The deck closes the top of a quadcopter's frame, where full thrust brings 840 N along each arm's beam, and carries two batteries that form a 210 x 181 mm block of 5 kg, long side on x. From the body's vertical axis, M3 screws meet four beams at 45 degrees to x (103, 115.5 and 128 mm out, 30 mm to each side), four panels (72.5 mm out on x and y, 12 mm to each side) and posts at (±48, ±20), and 20 mm straps pass the block's sides at x = ±30. Two 11 x 21 mm battery sockets at (124, ±24) have M2.5 screws 32 mm apart on y, radios of 32 x 20 and 50 x 26 mm sit at (-8, -110) and (-17, 110), leads drop through grommets for 13 mm holes at (34, ±112), and all 300 a year must pass a 280 mm round opening with a flat at x = -126.

The 840 N lies in the deck's plane, and beams, panels and posts prop the sheet under the batteries' 49 N, so I use one flat sheet: 1.21 mm 5052-H32, laser-cut and anodised.

A 172 mm square lies under most of the batteries' area, and 70 mm arms run out over the beams. A 38 mm notch in each arm leaves a 16 mm strip along each row of screws. Two strips, less their 3.4 mm holes, have 30 mm² of metal, so 840 N gives 28 MPa against a yield near 160.

Shelves on the y sides hold the radios, lead holes and strap slots. The socket shelf reaches x = 132; its corners are 139 mm from the axis before rounding, just inside the 140 mm opening. Its sides run to the ends of the strips next to it, so the beams take the push when a battery is plugged in.

The part in CadQuery (millimetres):

```python
"""Deck. Screwed to the flanges of webs and shear panels, it is the frame's upper chord; four posts steady its middle."""

import math
import cadquery as cq

ARM_ANGLES = (45, 135, 225, 315)
SHEET = 1.21
M25_FREE = 2.9
M3_FREE = 3.4
WEB_FLANGE = ((98, 35), (145, 35), (172, 29.5))
WEB_SCREW_X = (103, 115.5, 128)
WEB_SCREW_Y = 30
PANEL_NUT = (72.5, 12)
DECK_HALF, DECK_REACH, DECK_NOTCH, DECK_CORNER = 86, 132.5, (92, 38), 3  # the notches leave a strip along each row of screws
DECK_SHELVES, DECK_SHELF = ((90, 123), (270, 123)), (54, 44)  # heading and reach of the radios' shelves; half widths at root and end
SOCKET_SHELF = 132  # its reach; its sides run to the ends of the two strips beside it, so that the webs' flanges bear the push of a battery plug
PACK = (210, 90, 65)
PACK_GAP = 1
PACK_PLAY = 0.5
STOP_PAD = (14, 1)
STRAP_X = 30
STRAP_W = 20
STRAP_SLOT = 3.5
PACK_SOCKET = (124, 24)
XT90 = (21, 11)
XT90_SCREWS = 32
LEAD_HOLES = ((34, -112), (34, 112))
LEAD_HOLE_D = 13
BOARD_HOLE = (48, 20)
STRAP_Y = PACK[1] + PACK_GAP / 2
STOP_X = PACK[0] / 2 + PACK_PLAY + STOP_PAD[1]


def corners(x, y):
    return [(x, y), (-x, y), (-x, -y), (x, -y)]


def spun(points, angle):
    c, s = math.cos(math.radians(angle)), math.sin(math.radians(angle))
    return [(x * c - y * s, x * s + y * c) for x, y in points]


WEB_SCREWS = [(x, s * WEB_SCREW_Y) for s in (1, -1) for x in WEB_SCREW_X]
FRAME_SCREWS = [p for a in ARM_ANGLES for p in spun(WEB_SCREWS, a)]
STOP_SCREWS = [p for p in FRAME_SCREWS if abs(p[0]) > STOP_X]
PANEL_NUTS = [(PANEL_NUT[0], s * PANEL_NUT[1]) for s in (1, -1)]
DECK_SCREWS = [*(p for p in FRAME_SCREWS if p not in STOP_SCREWS), *corners(*BOARD_HOLE), *(p for k in range(4) for p in spun(PANEL_NUTS, 90 * k))]
SOCKET_SCREWS = [(PACK_SOCKET[0], s * PACK_SOCKET[1] + t * XT90_SCREWS / 2) for s in (1, -1) for t in (1, -1)]

(root, end), (notch, width) = DECK_SHELF, DECK_NOTCH
deck = cq.Workplane("XY").rect(2 * DECK_HALF, 2 * DECK_HALF).extrude(SHEET)
for angle in ARM_ANGLES[:2]:
    arm = cq.Workplane("XY").transformed(rotate=(0, 0, angle)).rect(2 * DECK_REACH, 2 * WEB_FLANGE[0][1]).extrude(SHEET)
    deck = deck.union(arm)
for angle, reach in DECK_SHELVES:
    shelf = spun([(DECK_HALF, -root), (reach, -end), (reach, end), (DECK_HALF, root)], angle)
    deck = deck.union(cq.Workplane("XY").polyline(shelf).close().extrude(SHEET))
(x, y), = spun([(DECK_REACH, -WEB_FLANGE[0][1])], ARM_ANGLES[0])
socket_shelf = [(DECK_HALF, -root), (x, -y), (SOCKET_SHELF, -end), (SOCKET_SHELF, end), (x, y), (DECK_HALF, root)]
deck = deck.union(cq.Workplane("XY").polyline(socket_shelf).close().extrude(SHEET))
for angle in ARM_ANGLES:
    deck = deck.cut(
        cq.Workplane("XY")
        .transformed(rotate=(0, 0, angle))
        .center(DECK_REACH, 0)
        .rect(2 * (DECK_REACH - notch), width)
        .extrude(SHEET)
    )
deck = deck.edges("|Z").fillet(DECK_CORNER)

slots = (
    cq.Workplane("XY")
    .pushPoints(corners(STRAP_X, STRAP_Y + STRAP_SLOT / 2))
    .slot2D(STRAP_W + 1 + STRAP_SLOT, STRAP_SLOT)
    .extrude(SHEET)
)
sockets = (
    cq.Workplane("XY")
    .pushPoints([(PACK_SOCKET[0], s * PACK_SOCKET[1]) for s in (1, -1)])
    .box(XT90[1] + 0.6, XT90[0] + 0.6, SHEET, centered=(True, True, False))
    .edges("|Z")
    .fillet(2)
)
deck = deck.cut(slots).cut(sockets)
for points, d in ((DECK_SCREWS + STOP_SCREWS, M3_FREE), (SOCKET_SCREWS, M25_FREE), (LEAD_HOLES, LEAD_HOLE_D)):
    deck = deck.cut(cq.Workplane("XY").pushPoints(points).circle(d / 2).extrude(SHEET))

result = deck
```
